This is the floor and port face of a switch card that slides in above another card. Datum: midline, front face, underside; mm.

- Sixteen port blocks, 19.15 wide and 24.5 tall, pass through the face at 24.5 pitch, centred on the midline. They stand 7 up, and their sprung contacts need a 0.5 gap all round.
- A board, underside 4 up, rests on M3 supports at (0,99), (-45,311), (±73.5,80), (±171.5,80), (-195,139), (-195,337), (195,149), (195,325), (-193,406), (179,406), and at y 418 on x -149, -125, -73, -9, 55, 107, 131.
- Ejector brackets, reaching x ±216 and y 52, are screwed from below at (±210.5, 13 and 40). Each pushes rearwards with 280 N.
- A hood of 1 mm sheet slopes back at 11°, its outside starting 36.5 up. Its M3 screws are 8.5 along the slope, at x 0, ±98 and ±172.5.
- The underside slides over a soft gasket standing 1 proud.
- Behind y 75, stay within x ±206.
- 4,000 a year.

One piece of 1 mm galvanised steel does both jobs, so no joint is needed between floor and face. At 4,000 a year a turret punch and press brake suit it better than a large press tool.

The port windows are 20.15 × 25.5 mm, which gives the contacts their 0.5 mm gap. That leaves webs of 4.35 mm between windows, each with six 2 mm air holes. The face folds back under the hood as a 6.5 mm flange, and five lugs, 12 mm wide, reach further to hold clinch nuts. The board's supports clinch into 4.2 mm holes.

The floor widens to ±216 mm only under the brackets. Countersunk holes there keep the screw heads out of the gasket's way. Behind these ears the edge sweeps in over 20 mm, and the rear edge turns up 15° for 6 mm. That raises it 1.6 mm, enough to ride onto a gasket standing 1 mm proud.

The model, in CadQuery:

```python
"""Tray."""

from math import cos, radians, sin, tan
import cadquery as cq

T, R = 1, 1                                   # thickness and inside bend radius
CLINCH_D = 4.2
CSK_D = 5
CSK_HOLE = 3.6
HALF = 216
WALL_HALF = 198
TRAY_HALF, TRAY_L = 205, 430
EAR_Y, EAR_SWEEP = (3, 52), 20                # ears under the ejector brackets, swept to ride onto the next card's gasket
RAMP_L, RAMP_ANGLE = 6, 15                    # the rear edge is turned up for the same reason
FACE_H = 36.5
SLOPE = 11
WALL_H = FACE_H - T / cos(radians(SLOPE))
ROOF = cq.Plane((0, 0, FACE_H), (1, 0, 0), (0, -sin(radians(SLOPE)), cos(radians(SLOPE))))
FLANGE_L, LUG_L, LUG_W = 6.5, 13.5, 12        # the wall's flange under the hood
HOOD_SCREWS = [(x, 8.5) for x in (-172.5, -98, 0, 98, 172.5)]
BOARD_Z = 4
BOARD_T = 3
DECK = BOARD_Z + BOARD_T
BOARD_SCREWS = [(0, 99), (-45, 311)] + [(x, 80) for x in (-171.5, -73.5, 73.5, 171.5)]
PORT_W = 18.65
PORT_H = 8.8
PORT_RISE = 15.2
PORT_PITCH = 24.5
PORT_X = [(i - 7.5) * PORT_PITCH for i in range(16)]
CAGE_T = 0.25
CAGE_W, CAGE_H = PORT_W + 2 * CAGE_T, PORT_RISE + PORT_H + 2 * CAGE_T
PORT_Z = [CAGE_T + PORT_H / 2 + rise for rise in (0, PORT_RISE)]
MID_Z = sum(PORT_Z) / 2
WINDOW_W, WINDOW_H = CAGE_W + 1, CAGE_H + 1
WEB_HOLE, WEB_PITCH = 2, 4
RAIL_X = 202
FEET = {-1: (139, 337), 1: (149, 325)}
FOOT_HOLE = 7
REAR_Y = 396
PILLAR_X = [-169 + 64 * i for i in range(6)]
BAY_X = [(a + b) / 2 for a, b in zip(PILLAR_X, PILLAR_X[1:])]
GUIDE_X = (BAY_X[0], BAY_X[4])
REAR_SCREWS = [(x, 22) for x in BAY_X[1:4] + [g + d for g in GUIDE_X for d in (-12, 12)]]
POSTS = [(-193, 10), (179, 10)]
BRACKET_SCREWS = [(210.5, 13), (210.5, 40)]
FOOT_SCREWS = [(side * (RAIL_X - FOOT_HOLE), y) for side in FEET for y in FEET[side]]
STANDOFFS = BOARD_SCREWS + FOOT_SCREWS + [(x, REAR_Y + y) for x, y in REAR_SCREWS + POSTS]


def both_sides(right):
    """An outline from its right half."""
    return right + [(-x, *rest) for x, *rest in reversed(right)]


TRAY_PLAN = both_sides([(HALF, EAR_Y[0]), (HALF, EAR_Y[1]), (TRAY_HALF, EAR_Y[1] + EAR_SWEEP), (TRAY_HALF, TRAY_L - T)])
WEB_HOLES = [(x + PORT_PITCH / 2, DECK + MID_Z + (j - 2.5) * WEB_PITCH) for x in PORT_X[:-1] for j in range(6)]

# floor, front wall and flange
wall = (
    cq.Workplane("YZ")
    .moveTo(TRAY_L - T, 0)
    .lineTo(0, 0)
    .lineTo(0, WALL_H)
    .polarLine(LUG_L, SLOPE)
    .polarLine(T, SLOPE - 90)
    .lineTo(T, WALL_H + T * tan(radians(SLOPE)) - T / cos(radians(SLOPE)))
    .lineTo(T, T)
    .lineTo(TRAY_L - T, T)
    .close()
    .extrude(WALL_HALF, both=True)
)
wall = wall.edges("|X").edges(cq.selectors.BoxSelector((-1, T / 2, 0), (1, 3 * T / 2, WALL_H))).fillet(R)
wall = wall.edges("|X and <Y").fillet(R + T)

# turned-up rear edge
inner_y = TRAY_L - T * tan(radians(RAMP_ANGLE / 2))
ramp = (
    cq.Workplane("YZ")
    .moveTo(TRAY_L - T, 0)
    .lineTo(TRAY_L, 0)
    .polarLine(RAMP_L, RAMP_ANGLE)
    .polarLine(T, RAMP_ANGLE + 90)
    .lineTo(inner_y, T)
    .lineTo(TRAY_L - T, T)
    .close()
    .extrude(TRAY_HALF, both=True)
)
ramp = ramp.edges("|X").edges(cq.selectors.NearestToPointSelector((0, inner_y, T))).fillet(R)
ramp = ramp.edges("|X").edges(cq.selectors.NearestToPointSelector((0, TRAY_L, 0))).fillet(R + T)

tray = cq.Workplane("XY").polyline(TRAY_PLAN).close().extrude(T).union(wall).union(ramp)

# the flange is cut back between the lugs
lugs = cq.Workplane(ROOF).pushPoints(HOOD_SCREWS).rect(LUG_W, 2 * LUG_L).extrude(-3 * T)
trim = (
    cq.Workplane(ROOF)
    .center(0, FLANGE_L + LUG_L / 2)
    .rect(2 * HALF, LUG_L)
    .extrude(-3 * T)
    .cut(lugs)
)
tray = tray.cut(trim)

# port windows and the holes in the webs between them
tray = tray.cut(
    cq.Workplane("XZ").pushPoints([(x, DECK + MID_Z) for x in PORT_X]).rect(WINDOW_W, WINDOW_H).extrude(-T)
)
tray = tray.cut(cq.Workplane("XZ").pushPoints(WEB_HOLES).circle(WEB_HOLE / 2).extrude(-T))

# clinch holes
tray = tray.cut(cq.Workplane(ROOF).pushPoints(HOOD_SCREWS).circle(CLINCH_D / 2).extrude(-3 * T))
tray = tray.cut(cq.Workplane("XY").pushPoints(STANDOFFS).circle(CLINCH_D / 2).extrude(T))

# bracket screws, countersunk from below
tray = (
    tray.copyWorkplane(cq.Workplane("YX"))
    .pushPoints([(y, x) for x, y in both_sides(BRACKET_SCREWS)])
    .cskHole(CSK_HOLE, CSK_D, 90)
)

result = tray
```
